The front legs of a 59 g walking toy need a cap that grips table tops and smooth paving. Each leg ends in a plain peg, 3.4 mm across, which points straight down and stops 1.8 mm above the floor, while the edge of the leg that it grows from is 7.6 mm above the floor; the leg rocks about 9° each way as it steps, 72 times a minute, and one cap may carry the whole 0.58 N. A child pushes the cap on, it mustn't walk off by itself, and 400,000 are needed a year.

Grip and a hold on a plain peg both call for something elastic. TPE does both and runs on ordinary moulding machines, with no curing.

The bore is 3.15 mm for the 3.4 mm peg. It stretches by 8 %, which holds the cap without glue, and a small lead-in starts it. It is 5.5 mm deep and leaves 1.8 mm of rubber under the peg, so the peg's end sets the leg's height above the floor.

The cap is 6.4 mm across, which gives a wall of 1.6 mm. It is 7.3 mm high and stays 0.3 mm short of the leg's edge, so it seats on the peg and not on the edge. The underside is a half ball of 3.2 mm radius: when the leg rocks by 9° it rolls, where a flat sole would tip onto its rim. A rim 0.2 mm proud runs round the top, where the mould parts.

CAD program (FreeCAD, mm):

```python
"""Rubber foot."""

import math
import FreeCAD as App
import Part
from FreeCAD import Vector

LEAD = 0.3
FOOT_D = 6.4
FOOT_H = 7.3
FOOT_PEG = 3.4


def lathe(edges):
    face = Part.Face(Part.Wire(edges))
    return face.revolve(Vector(0, 0, 0), Vector(0, 0, 1), 360)


def socket(d, z0, z1):
    """A hole with a lead-in at its mouth, z0."""
    lead = math.copysign(LEAD, z1 - z0)
    profile = [(0, z0), (d / 2 + LEAD / 2, z0), (d / 2, z0 + lead), (d / 2, z1), (0, z1), (0, z0)]
    return lathe(Part.makePolygon([Vector(x, 0, z) for x, z in profile]).Edges)


r = FOOT_D / 2
middle = Vector(r * math.sin(math.pi / 4), 0, r - r * math.cos(math.pi / 4))
arc = Part.Arc(Vector(0, 0, 0), middle, Vector(r, 0, r)).toShape()
side = Part.makePolygon([
    Vector(r, 0, r),
    Vector(r + 0.05, 0, FOOT_H - 0.8),
    Vector(r + 0.2, 0, FOOT_H - 0.6),
    Vector(r + 0.2, 0, FOOT_H),
    Vector(0, 0, FOOT_H),
    Vector(0, 0, 0),
])
foot = lathe([arc] + side.Edges)
foot = foot.cut(socket(FOOT_PEG - 0.25, FOOT_H, 1.8))

result = foot
Part.show(result)
```
